Thirty of these a year house the spring and piston that keep a vehicle's oil slightly above sea pressure. The sea fills the inside, and oil lies beyond a rolling diaphragm at the open end. From the closed end, a ring clamp 25 mm wide grips a 100 mm diameter at 60 mm. The diaphragm rolls in an 84 mm bore; its 4 mm bead, of 93.2 mm mean diameter, rests at 125 mm. A cap with a pilot of 97.7 mm lands at 130 mm on a face of 120 mm diameter, with eight M4 screws on a 110 mm circle. The screws' backing ring needs its seat at 116 mm. The spring is 60 mm across, stands on a floor at 10 mm and pushes with up to 360 N. An 8 mm level rod must be visible through the closed end.

Acetal suits this part: it doesn't corrode where sea water stands inside, and it turns to a smooth bore for the diaphragm. Loads are low enough for it. The spring's 360 N spreads over a 10 mm floor, about 0.2 MPa in shear at the spring's edge.

The wall is 8 mm, between the 84 mm bore and the 100 mm outside that the clamp grips. A 62 mm recess, 5 mm deep, centres the spring. The 30 mm hole in the floor lets the sea in and shows the rod's end.

At the mouth, a recess of 98 mm diameter and 5 mm depth takes the bead and pilots the cap. The cap lands on the face outside it, so the bead's squeeze is set by depth. The flange is 14 mm thick with plain 4.5 mm holes; the threads belong in the metal ring behind it. Everything but those holes is turned from rod.

The part in build123d (millimetres):

```python
"""Compensator body. Its recess takes the diaphragm's bead and pilots the cap, which lands on the flange outside it."""

import math
from build123d import *

Z = Vector(0, 0, 1)
CLEARANCE = {3: 3.4, 4: 4.5, 5: 5.5, 6: 6.6, 8: 9, 10: 11}
MOTOR_D = 100
COMP_L = 125
COMP_BORE = 84
COMP_FLOOR = 10
SPRING_SEAT = 31
COMP_FLANGE_R = 60
COMP_FLANGE_Z = 116
COMP_RECESS = 5
COMP_SCREW_R = 55
BEAD_GROOVE = (44.2, 49)
LEAD_IN = 0.5


def polar(r, angle):
    return r * math.cos(math.radians(angle)), r * math.sin(math.radians(angle))


def circle_of(r, count, start=0):
    return [polar(r, start + 360 * k / count) for k in range(count)]


def lifted(points, z):
    return [(x, y, z) for x, y in points]


def outline(corners):
    """A sketch face through corners (x, y, size); a positive size rounds the corner, a negative one chamfers it."""
    points, spans, edges = [Vector(c[0], c[1]) for c in corners], [], []
    for k, (corner, p) in enumerate(zip(corners, points)):
        size = corner[2] if len(corner) > 2 else 0
        back, on = (points[k - 1] - p).normalized(), (points[(k + 1) % len(points)] - p).normalized()
        half = math.acos(max(-1, min(1, back.dot(on)))) / 2
        leg = size / math.tan(half) if size > 0 else -size
        crown = p + (back + on).normalized() * (size / math.sin(half) - size) if size > 0 else None
        spans.append((p + back * leg, crown, p + on * leg))
    for k, (start, crown, end) in enumerate(spans):
        edges.append(Edge.make_line(spans[k - 1][2], start))
        if start != end:
            edges.append(Edge.make_line(start, end) if crown is None else Edge.make_three_point_arc(start, crown, end))
    return Face(Wire(edges))


def spin(corners, mode=Mode.ADD):
    """Revolves an outline of (radius, z) about z."""
    revolve(Plane.XZ * outline(corners), Axis.Z, mode=mode)


def boss(points, way, d, length, mode=Mode.ADD):
    with Locations(*[Plane(p, z_dir=way) for p in points]):
        Cylinder(d / 2, length, align=(Align.CENTER, Align.CENTER, Align.MIN), mode=mode)


def bore(points, way, d, depth):
    """Through holes, or blind ones with a flat floor."""
    boss(points, way, d, depth, Mode.SUBTRACT)


COMP_SCREWS = circle_of(COMP_SCREW_R, 8, 22.5)

top = COMP_L + COMP_RECESS
with BuildPart() as body:
    spin([(15, 0), (MOTOR_D / 2, 0, -2), (MOTOR_D / 2, COMP_FLANGE_Z), (COMP_FLANGE_R, COMP_FLANGE_Z), (COMP_FLANGE_R, top), (BEAD_GROOVE[1], top, -LEAD_IN), (BEAD_GROOVE[1], COMP_L),
          (COMP_BORE / 2, COMP_L, -1), (COMP_BORE / 2, COMP_FLOOR + 5), (SPRING_SEAT, COMP_FLOOR + 5), (SPRING_SEAT, COMP_FLOOR), (15, COMP_FLOOR)])
    bore(lifted(COMP_SCREWS, top), -Z, CLEARANCE[4], top - COMP_FLANGE_Z)

result = body.part
```
